This is the elbow of a white robot arm: it houses the J3 drive and carries the forearm. Datum: J3 is the y axis; J4 is parallel to z, at x = −50, y = 0.

- J3 drive, entering from −y: Ø80 flange seated at y = −48.5, Ø68 body behind it, electronics to y = 37. Twelve M3 on Ø74; a 2.5 mm dowel at x = 26.2, z = −26.2. A Ø92 seal, 4 deep, sits at the seam, y = −54.
- Forearm collar: Ø59, seated at z = 78, entering from z = 84, where the outside is Ø85. Eight M3 on Ø44; a 3 mm dowel at x = −58.4, y = −20.3. Wires pass its centre.
- Plastic cover on the +y side, seam at y = 22, M2.5 screws at (x, z) = (42, 11), (−11, −41), (−68, 8), (−9, 58).
- Zero marks, Ø2 and 0.8 deep, at (x, y, z) = (49, −48, 0) and (−80, −30, 81): they face the upper arm's and the forearm's when the arm stands upright.

Loads: 70 N m about J3; 65 N m bending and 36 N m twist at the collar. IP54, 1,500 a year.

The two seats stand square to each other and are joined by a curved, hollow neck. At 1,500 a year that is a casting: A356 in a metal die, round one sand core, with 4 mm walls. At the collar the neck is a tube of 85 mm outside, so 65 N m gives 65,000 / (π × 40.5² × 4) = 3 MPa. Under the cover the neck is an open channel, some 180 mm round, and far weaker in twist. Round the bend the 65 N m can turn into twist too, at worst √(65² + 36²) = 74 N m in all: 3 × 74,000 / (180 × 4²) = 77 MPa, without counting the help of the closed ends. A356 yields in shear at about 95 MPa once heat-treated to T6, so the 4 mm that suits the casting also holds, but the castings must have that treatment.

The J3 seat is a ring 14 mm thick, which gives the twelve M3 threads 10 mm of depth. Its Ø68.8 hole clears the drive's body by 0.4 mm all round. The collar drops 6 mm into a Ø59.04 bore and bolts to a 9 mm web, whose Ø36 hole passes the wires.

Seats and cover seam are milled, since drive, collar and gasket need true faces. Bosses inside the wall take the four cover screws. The cover's seam is flat over the electronics and then curls outward, so the neck stays a closed ring at the collar.

CAD program (build123d, mm):

```python
"""Elbow housing."""

import functools
import math
from collections import namedtuple
from types import SimpleNamespace
from build123d import *

SHOULDER_HEIGHT = 190  # table to J2
UPPER_ARM = 290  # J2 to J3, along the arm
ELBOW_OFFSET = 50  # J3 stands this far ahead of both the upper arm's line and J4
FOREARM = 290  # J3 to J5, along J4
WRIST_OFFSET = 136  # J4 to J6, along J5
FLANGE = 103.5  # J5 to the tool face
SEAM = 0.8  # gap between links that turn on each other
FOOT_Z = 3
PITCH_SEAM = -54  # y of the J2 and J3 seams
ARM_SPLIT = -96
ELBOW_R, ELBOW_END = 49, 56
RING_R, RING_Z, RING_WIDTH = 42.5, 84, 10  # blue ring, from J3 along J4
FORE_TOP = RING_Z + RING_WIDTH + SEAM - FOREARM  # the forearm's mouth, from J5
CROSS_SEAM = 68
BARREL_END = 70
HOOD_SEAM_Z = -14  # the wrist cover's seam crosses the J6 axis here, at 45 degrees
MARK_D, MARK_DEPTH = 2, 0.8  # zero marks: a pair faces each other across each seam when the arm stands upright
MARKS = {1: (330, (56, 7), (57, 2)), 2: (240, (53.5, 6), (53.1, 4)), 3: (90, (49.1, 6), (49.1, 4)), 4: (225, (42.2, 6), (42.5, 14)), 5: (90, (40, 6), (40, 4)), 6: (270, (42.3, 6), (41, 4))}
CAST_WALL = 4
BOSS_R = 4.5
LEAD_IN = 0.4  # chamfer at each step of a bore
DOWEL_PLAY = 0.04
DOWEL_LEAD = 0.6
KEY_D, KEY_PROUD = 2.5, 3  # the dowel that clocks a drive in its seat
FIT = 0.02  # play on the radius at pilots and bonded seats
SLEEVE_FLANGE = 6
SLEEVE_WALL = 4
OUTPUT_FLANGE = 5
OUTPUT_BOSS_R = 16
NECK_R = 29.5
COLLAR_END = 21
HUB_DOWEL_ANGLE = 202.5
SEAT_RING = {1: 14, 2: 14, 3: 14, 4: 14, 5: 9, 6: 9.5}
J1_SEAT, PITCH_FACE, J5_FACE, J6_FACE = 63, -81, 55, 51  # where the drives lie in their links
J5_CLOCK = 22.5  # of the bolt circle in the wrist
BASE_R = 47.5


def drive_size(**sizes):
    """One of the three joint drives. Its frame has z = 0 on the link's seat, and +z toward the output."""
    d = SimpleNamespace(**sizes)
    d.top = SLEEVE_FLANGE + d.ring  # under the heads of the mounting screws
    d.face = SLEEVE_FLANGE + d.length  # the reducer's output face
    d.stack_z = -1 - d.winding  # the stator's shoulder
    d.sleeve_end = d.stack_z - d.stack - d.winding - 3
    d.back = d.sleeve_end - d.bearing[2] - 1  # back of the brake plate
    d.sleeve_r, d.plate_screw_r = d.stator / 2 + SLEEVE_WALL, d.stator / 2 + SLEEVE_WALL / 2
    d.tail_r, d.pilot_r, d.recess_r = d.bearing[0] / 2 - 0.5, d.output / 2 - 1, d.flexspline / 2 + 0.8
    d.notch_r = d.board_r - 2.5  # where the leads pass the board
    d.cam = (d.face - 11, d.face - 5)  # the wave generator lies between these
    d.bolt_angles = [k * 360 / d.bolts for k in range(d.bolts)]
    d.tack_angles = [s * (90 + 180 / d.bolts) for s in (1, -1)]
    d.key_angle = 540 / d.bolts
    d.output_angles = [k * 360 / d.output_bolts for k in range(d.output_bolts)]
    return d


BIG_TAIL = dict(tail="large", bearing=(25, 37, 7), tube=15, shaft_bore=17, flats=22, cam_flats=22, nose=20, hub_teeth=30, circlip=(22.9, 1.2, 3, 4.4), pillar_r=27.5, magnet_r=(15.5, 22),
                board_r=34, dowel=3, dowel_angle=11.25, bolts=12, output_bolts=16, ring=20, lead_hole=5)
SIZE = {
    20: drive_size(outside=90, bolt_r=42, output=70, output_r=31, length=29, flexspline=51, stator=70, stack=13, winding=5, air_gap=51, rotor_bore=40, lead_r=31,
                   brake=56, brake_screw_r=25, **BIG_TAIL),
    17: drive_size(outside=80, bolt_r=37, output=60, output_r=27, length=26.5, flexspline=43, stator=60, stack=10, winding=4.5, air_gap=43, rotor_bore=33, lead_r=26.5,
                   brake=48, brake_screw_r=21, **BIG_TAIL),
    14: drive_size(outside=70, bolt_r=32, output=50, output_r=22, length=23.5, flexspline=35.4, stator=50, stack=8, winding=4, air_gap=35, rotor_bore=26, lead_r=22,
                   tail="small", bearing=(17, 26, 5), tube=12, shaft_bore=12.8, flats=15.2, cam_flats=15.4, nose=15, hub_teeth=20, circlip=(15.2, 1, 2.2, 3.7), brake=39, brake_screw_r=16.5,
                   pillar_r=22.5, magnet_r=(13.5, 19), board_r=28.5, dowel=2.5, dowel_angle=13, bolts=8, output_bolts=8, ring=15.5, lead_hole=4),
}
JOINT_SIZE = {1: 20, 2: 20, 3: 17, 4: 14, 5: 14, 6: 14}
J4_FACE = RING_Z + RING_WIDTH + OUTPUT_FLANGE


def frame(origin, x, z):
    return Location(Plane(origin, x_dir=x, z_dir=z))


HOUSED_IN = {1: "shoulder", 2: "shoulder", 3: "elbow", 4: "forearm", 5: "forearm", 6: "wrist"}
DRIVES = {1: "base", 2: "upper arm", 3: "upper arm", 4: "elbow", 5: "wrist", 6: "tool"}
SEAT = {1: frame((0, 0, J1_SEAT), (0, 1, 0), (0, 0, -1)),
        2: frame((0, PITCH_FACE + SIZE[20].face, SHOULDER_HEIGHT), (0, 0, 1), (0, -1, 0)),
        3: frame((0, PITCH_FACE + SIZE[17].face, 0), (0, 0, -1), (0, -1, 0)),
        4: frame((0, 0, J4_FACE + SIZE[14].face - FOREARM), (0, 1, 0), (0, 0, -1)),
        5: frame((0, J5_FACE - SIZE[14].face, 0), (0, 0, 1), (0, 1, 0)),
        6: frame((0, 0, J6_FACE - SIZE[14].face), (0, 1, 0), (0, 0, 1))}
DRIVEN = {1: SEAT[1] * Pos(0, 0, SIZE[20].face),
          2: frame((0, PITCH_FACE, 0), (0, 0, 1), (0, -1, 0)),
          3: frame((ELBOW_OFFSET, PITCH_FACE, UPPER_ARM), (0, 0, 1), (0, -1, 0)),
          4: frame((-ELBOW_OFFSET, 0, J4_FACE), (0, 1, 0), (0, 0, -1)),
          5: frame((0, J5_FACE - WRIST_OFFSET, 0), (0, 0, 1), (0, 1, 0)) * Rot(0, 0, J5_CLOCK),
          6: Pos(0, 0, J6_FACE - FLANGE)}
MOUTH = {1: J1_SEAT - FOOT_Z, 2: SEAT[2].position.Y - PITCH_SEAM, 3: SEAT[3].position.Y - PITCH_SEAM,
         4: SEAT[4].position.Z - FORE_TOP, 5: CROSS_SEAM - SEAT[5].position.Y, 6: BARREL_END - SEAT[6].position.Z}  # seat to seam
UPRIGHT = {1: 180, 2: 0, 3: 180, 4: 0, 5: -J5_CLOCK, 6: 90}  # the seat's turn against the output face in the upright arm
SEAM_SEAL_R, SEAM_SEAL = {1: 55, 2: 50, 3: 46, 4: 37, 5: 37, 6: 37}, (1.8, 4)  # outer radius; width and depth of its rebate
Cover = namedtuple("Cover", "at flat curl angle screws lugs")
ELBOW_LEAN = 126  # of the oval cover's long axis
COVERS = {
    "shoulder": Cover(frame((0, 27, SHOULDER_HEIGHT), (0, 0, -1), (0, 1, 0)), 42, 36, 62, [(x, s * y) for x, y in ((-35.5, 29.5), (0, 46.5), (37, 38.5)) for s in (1, -1)], []),
    "upper arm": Cover(frame((0, ARM_SPLIT, 0), (0, 0, 1), (0, -1, 0)), 400, 10, 10, [(32, 46), (32, -46), (130, 39), (130, -39), (243, -63), (241, 31), (325.5, -75.5), (317, -14)], []),
    "elbow": Cover(frame((0, 22, 0), (math.cos(math.radians(ELBOW_LEAN)), 0, math.sin(math.radians(ELBOW_LEAN))), (0, 1, 0)), 53, 22, 70, [(-16, 40), (-27, -33), (47, -50.5), (52, 27)], []),
    "forearm": Cover(frame((0, -16, 0), (0, 0, -1), (0, -1, 0)), 40, 60, 55, [(-33.8, 0), (13, 31.5), (13, -31.5)], [(72, 0, 12.5)]),
    "wrist": Cover(frame((0, 0, HOOD_SEAM_Z), (0, 1, 1), (0, 1, -1)), 110, 10, 10, [], []),
}


def blended(a, b, width):
    """Distance to two bodies that run into each other over a blend of that width."""
    near = max(width - abs(a - b), 0) / max(width, 1e-9)
    return min(a, b) - near ** 3 * width / 6


def ease(v, start, end):
    t = min(max((v - start) / (end - start), 0), 1)
    return t * t * (3 - 2 * t)


def section(form, centre, across, wall, count=48):
    """The outline of a form, less its wall, in the plane through centre that holds X and across."""
    def depth(p):
        here = form(*p)
        return -here / max(math.hypot(*(form(*(v + 0.01 * (i == k) for i, v in enumerate(p))) - here for k in range(3))) * 100, 0.5) if wall and here > -12 else -here

    points = []
    for k in range(count):
        c, s = math.cos(2 * math.pi * k / count), math.sin(2 * math.pi * k / count)
        way, inside, outside = (s, -c * across[0], -c * across[1]), 0, 2
        along = lambda r: [p + r * w for p, w in zip(centre, way)]
        while depth(along(outside)) > wall:
            inside, outside = outside, outside + 2
        for _ in range(14):
            r = (inside + outside) / 2
            inside, outside = (r, outside) if depth(along(r)) > wall else (inside, r)
        points.append(Vector(*along(r)))
    step, points = count // 4, points * 2
    way = lambda k: ((points[k + 1] - points[k - 1]) * 8 - points[k + 2] + points[k - 2]) / 12
    return Wire([Edge.make_spline(points[k:k + step + 1], [way(k), way(k + step)], parameters=list(range(step + 1)), scale=False) for k in range(1, count, step)])


def fan(pivot, radii, angles, xs=(0, 0), count=13, crowd=0, delay=0.15):
    """Section planes that fan out round the inside of a bend, at pivot (y, z): their centres and ways across. crowd packs the first ones closer."""
    out = []
    for k in range(count):
        t = k / (count - 1)
        t -= crowd * t * (1 - t) ** 2
        a, r = math.radians(angles[0] + (angles[1] - angles[0]) * t), radii[0] + (radii[1] - radii[0]) * ease(t, 0, 1)
        r *= 1 + 0.2 * math.sin(math.pi * t) ** 2
        out.append(((xs[0] + (xs[1] - xs[0]) * ease(t, delay, 0.85 + delay), pivot[0] + r * math.cos(a), pivot[1] + r * math.sin(a)), (math.cos(a), math.sin(a))))
    return out


def lofted(form, planes, wall):
    return Solid.make_loft([section(form, centre, across, wall) for centre, across in planes])


def elbow_form(x, y, z):
    """A neck that curves from J4 round to J3, and the J3 barrel on its far side."""
    straight = RING_Z - 4
    bend = (straight ** 2 + ELBOW_OFFSET ** 2) / (2 * ELBOW_OFFSET)
    u, v = bend - ELBOW_OFFSET - x, straight - z
    t = math.atan2(v, u) / math.asin(straight / bend)
    off = abs(x + ELBOW_OFFSET) if t < 0 else math.hypot(x, z) if t > 1 else abs(math.hypot(u, v) - bend)
    grown = ease(t, -0.05, 0.85)
    half = RING_R + (ELBOW_R + 1 - RING_R) * grown
    deep, full = (RING_R + (ELBOW_END - RING_R) * grown, 2 + 0.9 * grown) if y > 0 else (RING_R + 2 * grown, 2)
    neck = (((off / half) ** full + (abs(y) / deep) ** full) ** (1 / full) - 1) * half
    boss = math.hypot(math.hypot(x, z), max(y + 4, 0) * 1.3) - ELBOW_R - (y - PITCH_SEAM) / 54
    return blended(neck, boss, (12 + 1.1 * (y - PITCH_SEAM)) * ease(y, 35, -25) * ease(z - x, 20, 95) * ease(z, RING_Z, RING_Z - 25))


@functools.cache
def elbow_skin(wall=0):
    return lofted(elbow_form, fan((PITCH_SEAM, RING_Z), (RING_Z, -PITCH_SEAM), (-90, 0), (0, -ELBOW_OFFSET), 30, 0.7), wall)


FLIP = Rot(180, 0, 0)
PITCH = {2: 0.4, 2.5: 0.45, 3: 0.5, 4: 0.7, 5: 0.8, 6: 1, 8: 1.25}
Bore = namedtuple("Bore", "at d depth kind through head sink pitch", defaults=("plain", True, None, 0, 0))


def circle(radius, angles, z=0):
    return [Rot(0, 0, a) * Pos(radius, 0, z) for a in angles]


def radial(radius, angles, z):
    """Places on a cylinder, with z pointing outward."""
    return [at * Rot(0, 90, 0) for at in circle(radius, angles, z)]


def chamfered(profile):
    """A profile's corners; a third number at a corner is its chamfer."""
    points = []
    for before, p, after in zip(profile[-1:] + profile[:-1], profile, profile[1:] + profile[:1]):
        toward = lambda q: tuple(p[k] + (q[k] - p[k]) * p[2] / math.dist(p[:2], q[:2]) for k in (0, 1))
        points += [toward(before), toward(after)] if len(p) == 3 else [p]
    return points


def turned(profile):
    """A profile of (radius, z), revolved about z."""
    with BuildPart() as piece:
        with BuildSketch(Plane.XZ):
            with BuildLine():
                Polyline(*chamfered(profile), close=True)
            make_face()
        revolve(axis=Axis.Z)
    return piece.part


def ring(inner, outer, z0, z1):
    return turned([(inner, z0), (outer, z0), (outer, z1), (inner, z1)])


def bored(holes):
    """What drills, reamers and taps take away for these holes."""
    cutters = []
    for h in holes:
        r, pitch = h.d / 2, h.pitch or PITCH.get(h.d)
        mouth = [(h.head[0] / 2, 0.2), (h.head[0] / 2, -h.head[1]), (r, -h.head[1])] if h.head else [(h.sink / 2 + 0.2, 0.2), (r, r - h.sink / 2)] if h.sink else [(r, 0.2)]
        less, deeper = (pitch / 2, 2 * pitch) if h.kind == "tap" else (0.1, 0.5)
        run_out = [] if h.through or h.kind == "plain" else [(r - less, -h.depth), (r - less, -h.depth - deeper)]
        side = mouth + [(r, -h.depth)] + run_out
        cutters.append(h.at * turned([(0, 0.2), *side, (0, side[-1][1])]))
    return cutters


def dowel_hole(at, d, depth, through=True):
    return Bore(at, d + DOWEL_PLAY, depth, "ream", through, sink=d + DOWEL_LEAD)


def zero_mark(at):
    return Bore(at * Pos(0, 0, 0.3), MARK_D, MARK_DEPTH + 0.3, through=False)


def housing_mark(joint):
    angle, (radius, distance), _ = MARKS[joint]
    return zero_mark(SEAT[joint] * radial(radius, [angle], MOUTH[joint] - distance)[0])


def driven_mark(joint):
    angle, _, (radius, distance) = MARKS[joint]
    face = Pos() if DRIVES[joint] == "tool" else DRIVEN[joint]  # the tool ring is drawn from the output face
    return zero_mark(face * radial(radius, [angle + UPRIGHT[joint]], MOUTH[joint] + distance - SIZE[JOINT_SIZE[joint]].face)[0])


def link_marks(link):
    return [housing_mark(j) for j in MARKS if HOUSED_IN[j] == link] + [driven_mark(j) for j in MARKS if DRIVES[j] == link]


def seam_line(name, lift):
    """The seam as seen from the side, offset toward the cover."""
    c = COVERS[name]
    with BuildLine() as seam:
        flat = Line((-120, lift), (c.flat, lift))
        curl = JernArc(flat @ 1, (1, 0), c.curl - lift, c.angle)
        Line(curl @ 1, curl @ 1 + (curl % 1) * 80)
    return seam.wire()


def beyond(name, lift=0):
    """All that lies on the cover's side of its seam."""
    seam = seam_line(name, lift)
    with BuildPart() as side:
        with BuildSketch(Plane(COVERS[name].at * Rot(90, 0, 0))):
            with BuildLine():
                add(seam)
                Polyline(seam @ 1, ((seam @ 1).X, 130), (-120, 130), seam @ 0)
            make_face()
        extrude(amount=170, both=True)
    return side.part


def seat_steps(joint):
    """The stepped bore that takes a drive, as (radius, z of its floor) from the seam inward."""
    d = SIZE[JOINT_SIZE[joint]]
    skirt = [(BASE_R + 1.5, MOUTH[1] - 18)] if joint == 1 else []
    return [(SEAM_SEAL_R[joint], MOUTH[joint] - SEAM_SEAL[1]), *skirt, (d.outside / 2 + FIT, 0), (d.sleeve_r + 0.4, -SEAT_RING[joint] - 1)]


COLLAR_WEB, ELBOW_MOUTH = 9, OUTPUT_FLANGE + RING_WIDTH
COLLAR_STEPS = [(NECK_R + FIT, COLLAR_END), (OUTPUT_BOSS_R + 2, COLLAR_END + COLLAR_WEB + 1)]


def stepped(mouth, steps):
    """A stepped bore that runs down from z = mouth, with a lead-in at each step."""
    points, z = [(0, mouth + 1), (steps[0][0] + LEAD_IN, mouth + 1)], mouth
    for r, floor in steps:
        points += [(r + LEAD_IN, z), (r, z - LEAD_IN), (r, floor)]
        z = floor
    return turned(points + [(0, z)])


def seat_bore(joint):
    return SEAT[joint] * stepped(MOUTH[joint], seat_steps(joint))


def driven_bore(joint, mouth, steps):
    return DRIVEN[joint] * FLIP * stepped(-mouth, [(r, -z) for r, z in steps])


def seat_angles(joint):
    """The wrist's seat gives up two screws to the way for those of J5."""
    return [a for a in SIZE[JOINT_SIZE[joint]].bolt_angles if joint != 6 or a % 180]


def seat_holes(joint):
    d, through = SIZE[JOINT_SIZE[joint]], joint > 4
    return ([Bore(SEAT[joint] * at, 3, SEAT_RING[joint] if through else 10, "tap", through) for at in circle(d.bolt_r, seat_angles(joint))]
            + [dowel_hole(SEAT[joint] * at, KEY_D, KEY_PROUD + 1, False) for at in circle(d.bolt_r, [d.key_angle])])


def collar_seat_holes():
    d, seat = SIZE[14], DRIVEN[4] * Pos(0, 0, COLLAR_END)
    return [Bore(seat * at * FLIP, 3, COLLAR_WEB, "tap") for at in circle(d.output_r, d.output_angles)] + [dowel_hole(seat * at * FLIP, 3, 4, False) for at in circle(d.output_r, [HUB_DOWEL_ANGLE])]


def cover_holes(name):
    c = COVERS[name]
    return [Bore(c.at * Pos(*p, 0.5), 2.5, 6.5, "tap", False) for p in c.screws] + [Bore(c.at * Pos(*p), 2.5, 7, "tap") for p in c.lugs]


def wall_bosses(name):
    return [COVERS[name].at * Pos(*p) * turned([(0, 4), (BOSS_R, 4), (BOSS_R, -11, 1.5), (0, -11)]) for p in COVERS[name].screws]


def elbow_room():
    with BuildPart() as room:
        add(elbow_skin(CAST_WALL))
        add(SEAT[3] * ring(0, ELBOW_R - 1, -SEAT_RING[3], MOUTH[3] + 1), mode=Mode.SUBTRACT)
        add(DRIVEN[4] * ring(0, 50, 0, COLLAR_END + COLLAR_WEB), mode=Mode.SUBTRACT)
        add(wall_bosses("elbow"), mode=Mode.SUBTRACT)
    return room.part


with BuildPart() as housing:
    add(elbow_skin())
    for cut in (beyond("elbow"), elbow_room(), seat_bore(3), driven_bore(4, ELBOW_MOUTH, COLLAR_STEPS)):
        add(cut, mode=Mode.SUBTRACT)
    add(bored(seat_holes(3) + collar_seat_holes() + cover_holes("elbow") + link_marks("elbow")), mode=Mode.SUBTRACT)

result = housing.part
```
